Background: in the elbow of a television mount, a welded steel sleeve sticks out above and below the middle arm, towards an outer arm on each side. An 8 mm plain bolt runs through. The part is the bearing at each end of the sleeve, and should hide the bare sleeve.

Datum: the outer arm's flat face, on which the part rubs.
- Sleeve end at 1.8 mm; bore 10.1 mm, outside 12.7 mm.
- Middle arm's face at 19.7 mm, 19.05 mm wide.
- A weld bead with legs of up to 4 mm runs round the sleeve on that face. Touching it would keep the part off its seat.
- A spring washer keeps the joint lightly pressed together, for steady drag.
- Radial load up to 2.2 kN, slow movement, 20,000 swings, no grease.
- The joint is slid together sideways.
- 400,000 a year, black.

One acetal moulding can be bearing, thrust washer and cover. Acetal runs dry on steel, and the quantity pays for the tool.

A web 1.8 mm thick sits on the sleeve's end and sets the spacing. Inside the sleeve a bush 11 mm deep carries the bolt: 2.2 kN over 8 x 11 mm is 25 MPa. The bush is slightly oversize, with an even wall of 0.97 mm. The sleeve closes its drafted bore to a straight one, with about 0.15 mm of play.

Outside, a skirt 19.05 mm across, as wide as the arm, covers the sleeve. It ends 2.7 mm short of the middle arm. A flat bead with 4 mm legs is still about 2.5 mm high at the skirt's inner edge, so the part seats on the sleeve and not on the weld. The price is a narrow gap in view.

The skirt tapers for draft, and the rubbing face has a chamfered rim to lead the joint together.

CAD program (FreeCAD, mm):

```python
"""Elbow spacer. Its skirt covers the sleeve, and stops short of the weld."""

import FreeCAD as App
import Part
from FreeCAD import Vector
from math import radians, tan

ARM_H = 28.575
ARM_Z = 48.3
SPACER_D = 19.05
PLAY = 0.2
SLEEVE_BORE = 10.1
BUSH_D, BUSH_BORE, BUSH_DEEP, DRAFT = SLEEVE_BORE + 0.25, 8.2, 11, tan(radians(0.55))  # at its root, and at its tip
SPACER_WALL = 1.8
LEAD_IN = 0.5
ELBOW_SPACER_L = ARM_Z - ARM_H
WELD_ROOM = 2.5  # the elbow's skirts end so much sooner, to clear a MIG fillet of up to 4 round the sleeve


def rim(across):
    """The chamfer leads in between the outer arms."""
    return [(across / 2 - 2 * LEAD_IN, 0), (across / 2, LEAD_IN)]


inside = SPACER_D / 2 - SPACER_WALL


def skirt(length):
    """Ends PLAY short of the length given."""
    lean = length * DRAFT
    return [*rim(SPACER_D), (SPACER_D / 2 - lean, length - PLAY), (inside + lean, length - PLAY), (inside, SPACER_WALL)]


flange_outline = skirt(ELBOW_SPACER_L - WELD_ROOM)
seat = SPACER_WALL

tip = seat + BUSH_DEEP
outline = [(BUSH_BORE / 2 + tip * DRAFT, 0), *flange_outline, (BUSH_D / 2, seat), (BUSH_D / 2 - (BUSH_DEEP - 1) * DRAFT, tip - 1),
           (BUSH_D / 2 - 0.4, tip), (BUSH_BORE / 2, tip)]
profile = Part.Face(Part.makePolygon([Vector(x, 0, z) for x, z in outline + outline[:1]]))
body = profile.revolve(Vector(0, 0, 0), Vector(0, 0, 1), 360)
corner = [e for e in body.Edges if isinstance(e.Curve, Part.Circle) and abs(e.Curve.Radius - inside) < 0.001]
result = body.makeFillet(0.5, corner)
Part.show(result)
```
